Two identical jaws, one turned over, close on finds under water. Design one. The origin is the pivot; the jaws point forward.

- Pivot: a 6 mm pin, shared by both jaws, in a fork with a 25.4 mm gap.
- Drive: a rod's cam pin stands 32 mm behind the pivot when the jaws are shut, and moves 13.5 mm forward to open them. Allow 2 mm more at both ends.
- On that pin each jaw has a bronze slider, 12 x 8 mm and 10.1 mm high, with 3 mm corners. The rod's tongue, 4 mm thick, lies between the two sliders.
- Load: the rod pulls back with up to 690 N for the pair.
- Job: take objects up to 50 mm across, and hold thin lines as well as round things, without scratching them.
- Sea water and grit, no grease.
- Quantity: 120 a year.

Acetal runs without grease, ignores sea water and is kind to a find. The jaw is milled from 25 mm plate in one set-up.

A slot slanted at 27.5 degrees turns the rod's stroke into a 25.5 degree swing. At 77 mm from the pivot the tips then open 2 x 77 x sin 25.5° = 66 mm. The slot is 8.1 mm wide, with round ends. The slider spreads its 750 N over a flat of 6 x 10.1 mm, 12 MPa on average, where a bare pin would bear on a line.

Behind 18 mm the jaw is cut to 12.4 mm, so two fit the fork. The tail is 10.3 mm thick, which leaves 4.4 mm for the tongue.

Without friction, 690 N gives 300 N at 71 mm. Where the lap begins, the bending stress is 300 x 53/894 = 18 MPa, against a yield of about 65 MPa.

The lips meet at the tips for thin lines. Behind them, teeth at a 10 mm pitch stay 4 mm apart and hold small round things.

The model, in FreeCAD:

```python
"""Jaw. The pivot is the origin. A slider on the rod's cam screw runs in the slanted slot of the tail, and closes the jaw as it draws back."""

import math
import FreeCAD as App
import Part
from FreeCAD import Vector

INNER_R = 3.5  # routed inside corners
STROKE = 13.5
OVERTRAVEL = 2
PIVOT_D = 6
CAM_ARM = 32
CAM_ANGLE = 27.5
JAW_T, JAW_LAP, JAW_TAIL_T, JAW_LAP_X, JAW_TAIL_X = 25, 12.4, 10.3, 18, -6
JAW_BACK = [(77, 0, 0), (77, 6, 3), (58, 20, 30), (-42, 27, 24), (-54, 2, 20), (-47, -24, 16), (0, -17, 18), (18, 2, 12)]
JAW_TEETH = [(24, 2, 0), (29, 6, INNER_R), (34, 2, 0), (39, 6, INNER_R), (44, 2, 0), (49, 6, INNER_R), (54, 2, 0), (60, 6, INNER_R), (65, 0, 0)]
SLIDER, SLIDER_R, SLIDER_PLAY = (12, 8, 10.1), 3, 0.1  # spreads the cam screw's load in the jaw


def polar(radius, degrees):
    return radius * math.cos(math.radians(degrees)), radius * math.sin(math.radians(degrees))


def outline(corners):
    """A polygon of (x, y, corner radius)."""
    points = [Vector(x, y, 0) for x, y, radius in corners]
    starts, ends, arcs = [], [], []
    for i, (x, y, radius) in enumerate(corners):
        point = points[i]
        if not radius:
            starts.append(point)
            ends.append(point)
            arcs.append(None)
            continue
        back = (points[i - 1] - point).normalize()
        ahead = (points[(i + 1) % len(points)] - point).normalize()
        half = back.getAngle(ahead) / 2
        start = point + back * (radius / math.tan(half))
        end = point + ahead * (radius / math.tan(half))
        middle = point + (back + ahead).normalize() * (radius / math.sin(half) - radius)
        starts.append(start)
        ends.append(end)
        arcs.append(Part.Arc(start, middle, end).toShape())
    edges = []
    for i, arc in enumerate(arcs):
        if arc:
            edges.append(arc)
        edges.append(Part.LineSegment(ends[i], starts[(i + 1) % len(starts)]).toShape())
    return Part.Face(Part.Wire(edges))


def slot(x1, x2, radius):
    """A slot along x, with its end centres at x1 and x2."""
    a, b = Vector(x1, -radius, 0), Vector(x2, -radius, 0)
    c, d = Vector(x2, radius, 0), Vector(x1, radius, 0)
    return Part.Face(Part.Wire([
        Part.LineSegment(a, b).toShape(),
        Part.Arc(b, Vector(x2 + radius, 0, 0), c).toShape(),
        Part.LineSegment(c, d).toShape(),
        Part.Arc(d, Vector(x1 - radius, 0, 0), a).toShape(),
    ]))


def cam_travel(stroke):
    """How far a slider runs along its slot when the rod goes so far out."""
    along, aside = polar(CAM_ARM, CAM_ANGLE)
    return along - math.sqrt((CAM_ARM - stroke) ** 2 - aside ** 2)


CAM_SLOT = App.Placement(Vector(-CAM_ARM, 0, 0), App.Rotation(Vector(0, 0, 1), CAM_ANGLE))

first, last = cam_travel(-OVERTRAVEL), cam_travel(STROKE + OVERTRAVEL)
jaw = outline(JAW_BACK + JAW_TEETH).extrude(Vector(0, 0, JAW_T))
jaw = jaw.cut(Part.makeCylinder(PIVOT_D / 2 + 0.05, JAW_T + 2, Vector(0, 0, -1)))

# its ends are fully round, as the grip's load stays on
reach = SLIDER[0] / 2 - SLIDER_R
cam_slot = slot(first - reach, last + reach, (SLIDER[1] + SLIDER_PLAY) / 2).extrude(Vector(0, 0, JAW_T + 2))
cam_slot.translate(Vector(0, 0, -1))
jaw = jaw.cut(cam_slot.transformed(CAM_SLOT.toMatrix()))

for x, z in ((JAW_LAP_X, JAW_LAP), (JAW_TAIL_X, JAW_TAIL_T)):  # laps for the other jaw and for the rod's tongue
    jaw = jaw.cut(Part.makeBox(4 * CAM_ARM, 4 * CAM_ARM, JAW_T, Vector(x - 4 * CAM_ARM, -2 * CAM_ARM, z)))

result = jaw.removeSplitter()
Part.show(result)
```
